A small slider that links an air cylinder to the lever of a shaker lid. We need 2,000 a year.

- Datum: the shoulder of the cylinder's rod, on the rod's axis. The rod ends in an M5 thread, 7 mm long.
- Guide: a hard-anodised, greased 14 mm bore around the part. Stroke 24 mm at up to 100 mm/s.
- Lever: an 8 mm thick blade that enters from above. A roller, 8 mm across and 8 mm wide, runs in its slot on a 4 mm cross pin, 12 mm long, whose axis lies 32 mm above the datum.
- With the lid shut, the lever dips 17.5 mm below the pin's axis.
- Force: 188 N along the rod. The lever's slot then stands at 45°, so the pin sees 266 N and the guide 188 N sideways.
- Drinks and rinsing water reach it.

Most of this part is a plain round slider, so I turn it from 303 stainless, 13.9 mm across and 37 mm long. That gives 0.1 mm of play in the guide. The fork and the cross hole follow on the mill.

The fork is 8.3 mm wide, 0.3 mm more than blade and roller, and leaves prongs 2.8 mm thick. It is 24 mm deep, so its floor lies 19 mm below the pin and clears the lever's lowest point by 1.5 mm. The 13 mm of solid steel underneath takes the rod's M5 thread, 8.5 mm deep.

The pin hole is reamed to 3.98 mm, and the pin is held by its press fit alone; a clip would stick out and catch in the guide. The pin bears on about 1.85 mm in each prong, and 266 / (4 × 3.7) = 18 MPa is light. Above the hole 3 mm of metal remains.

The model, in CadQuery:

```python
"""Clevis."""

import cadquery as cq

PITCH = {3: 0.5, 4: 0.7, 5: 0.8, 6: 1, 8: 1.25, 16: 1.5}
PIN_TIGHT = 0.02  # the cross pin is held by its press fit alone: its hole is reamed this much under size
CYLINDER_SEAT = 97
HINGE_Z = 145
CRANK = 12
LEVER_THICK = 8
PIN_D = 4
CLEVIS_D = 14
ROD_OUT = 4
CLEVIS_FORK = 24


def tapped(m, depth):
    """A blind tapped hole, up from z = 0, with its core drilled two pitches deeper."""
    thread = cq.Workplane("XY").circle(m / 2).extrude(depth)
    core = cq.Workplane("XY").circle((m - PITCH[m]) / 2).extrude(depth + 2 * PITCH[m])
    return thread.union(core)


CLEVIS_PIN = HINGE_Z - CRANK - CYLINDER_SEAT - ROD_OUT


def make_clevis():
    height = CLEVIS_PIN + 5
    clevis = (
        cq.Workplane("XY")
        .circle((CLEVIS_D - 0.1) / 2)
        .extrude(height)
        .faces("<Z or >Z")
        .edges()
        .chamfer(0.4)
    )
    rod = tapped(5, 8.5)
    fork = (
        cq.Workplane("XY", origin=(0, 0, height - CLEVIS_FORK))
        .rect(26, LEVER_THICK + 0.3)
        .extrude(CLEVIS_FORK)
    )
    pin = (
        cq.Workplane("XZ", origin=(0, 0, CLEVIS_PIN))
        .circle((PIN_D - PIN_TIGHT) / 2)
        .extrude(CLEVIS_D / 2, both=True)
    )
    return clevis.cut(rod).cut(fork).cut(pin)


result = make_clevis()
```
